Three motor leads run along the top of each quadcopter arm, and grass or a propeller splinter can catch them. Please design the cover for the straight stretch.

The leads are 2.1 mm thick and lie side by side at 2.2 mm pitch. They stay soldered at both ends when a dealer changes an arm, and the cover must come off and go on again over them. The arm is flat and 11 mm wide. Measured from the motor axis, the motor reaches to 17.7 mm, and a plate 3 mm thick begins on top of the arm at 89.5 mm on the front arms and 95.5 mm on the rear ones. The leads need about 10 mm to climb onto it.

There is no load beyond knocks and propeller wash. One design for all four arms: 12,000 a year.

Because the leads stay soldered during a repair, they can't be threaded through a tube. The cover is a hat section, open underneath, that drops over them. Its section never changes, so it is sawn from ABS profile and needs no mould of its own.

Inside it is 7 mm wide and 3.2 mm high. The three leads take 6.5 mm and 2.1 mm, so they lie flat without being pinched. Walls are 1 mm thick, and the top corners are chamfered.

A 1 mm foot on each side brings the width to 11 mm, flush with the arm. Foot and wall together give two bonding strips 2 mm wide, about 2 cm² in all. The adhesive is neutral-cure silicone, because the 1 mm feet could crack before epoxy let go. Even at 0.5 MPa it holds about 100 N, ample for knocks and propeller wash. The length of 54 mm suits both kinds of arm and leaves the leads room to bend at either end. To change an arm, the dealer slits the silicone from the side, no deeper than 2 mm because the leads lie just behind the wall, and lifts the cover off. With both faces rubbed clean, it is bonded on again.

CAD program (FreeCAD, mm):

```python
"""Long cover. x runs along the arm toward the motor, from the cover's inner end; z is up from the arm's top face.
The end at x = 54 sits 25 mm from the motor axis on the front arms and 29 mm on the rear ones."""

import FreeCAD as App
import Part
from FreeCAD import Vector

COVER_W = 9
COVER_H = 4.2
COVER_WALL = 1
COVER_LONG = 54
COVER_FLANGE = 1


def both_sides(half):
    """A right half outline, completed by its mirror image."""
    return [*half, *((-x, y) for x, y in half[::-1] if x)]


def cover_section():
    """A hat over three motor leads, open underneath, with a foot on each side."""
    w, h, t = COVER_W / 2, COVER_H, COVER_WALL
    outer = [(w + COVER_FLANGE, 0), (w + COVER_FLANGE, t), (w, t), (w, h - 1), (w - 1, h)]
    inner = [(w - t, 0), (w - t, h - 1.5), (w - 1.5, h - t)]
    return [*both_sides(outer), *both_sides(inner)[::-1]]


length = COVER_LONG

points = [Vector(0, y, z) for y, z in cover_section()]
section = Part.Face(Part.makePolygon([*points, points[0]]))

result = section.extrude(Vector(length, 0, 0))
Part.show(result)
```
